- A cover for the outside of a robot's elbow. It hides the joint's screws and keeps sleeves and fingers off them.
- It lies on a flat aluminium plate, 11 mm thick. Datum: the elbow axis on the plate's outer face.
- Round the axis are six screw recesses of 9.5 mm on a 36 circle, with the heads flush, and one 7 mm pin hole on a 40 circle.
- In the centre is a bore of 16.05, free to a depth of 6 mm.
- The plate has one M3 thread, 42 mm from the axis; the screw is 8 mm long, with a head 5.7 wide and 1.65 high.
- The elbow swings through 135°, and the cap moves with the plate.
- It carries no load except knocks.
- 80 a year, painted to match the arm.

One thread has to hold a cap that is centred 42 mm away. A spigot does the rest: 15.7 mm in diameter and 5 mm long, it drops into the plate's central bore. With the screw at the other end, the cap can neither turn nor slide.

The outline follows those two points, with a 27 mm radius round the axis and 15 mm round the screw. The screw recesses reach 22.75 mm from the axis and the pin hole 23.5 mm, so both are covered.

The cap is 5 mm thick. That leaves 3 mm under the screw's head and sinks the head below the surface, and the 8 mm screw still gets 5 mm of thread. A 2.5 mm chamfer round the top lets a sleeve slide off.

It is printed from PA12 powder and painted. A part that only takes knocks needs no metal.

The part in CadQuery (millimetres):

```python
"""Elbow cap. Lies over the screws of the elbow's flange."""

import math
import cadquery as cq

CLEARANCE_HOLE = {2.5: 2.9, 3: 3.4, 4: 4.5, 5: 5.5, 6: 6.6, 8: 9}  # ISO 273, medium
COUNTERBORE = {2.5: 5.2, 3: 6.2, 4: 7.8, 5: 9.5, 6: 11}
LEAD_IN = 0.4
SPIGOT = 16
BOSS_FLOOR = 3
FOREARM_HUB = 28
ELBOW_CAP_TAIL = 42

thickness = 5
hub, tail = FOREARM_HUB - 1, 15  # radii of the outline's ends

# Direction from each end's centre to where the straight side touches it
v = (hub - tail) / ELBOW_CAP_TAIL
u = math.sqrt(1 - v**2)

spigot = (
    cq.Workplane("XY")
    .circle((SPIGOT - 0.3) / 2)
    .extrude(-5)
    .faces("<Z").edges().chamfer(LEAD_IN)
)

result = (
    cq.Workplane("XY")
    .moveTo(hub * u, hub * v)
    .lineTo(tail * u, ELBOW_CAP_TAIL + tail * v)
    .threePointArc((0, ELBOW_CAP_TAIL + tail), (-tail * u, ELBOW_CAP_TAIL + tail * v))
    .lineTo(-hub * u, hub * v)
    .threePointArc((0, -hub), (hub * u, hub * v))
    .close()
    .extrude(thickness)
    .faces(">Z").edges().chamfer(2.5)
    .union(spigot)
    .faces(">Z").workplane(origin=(0, ELBOW_CAP_TAIL, thickness))
    .cboreHole(CLEARANCE_HOLE[3], COUNTERBORE[3], thickness - BOSS_FLOOR)
)
```
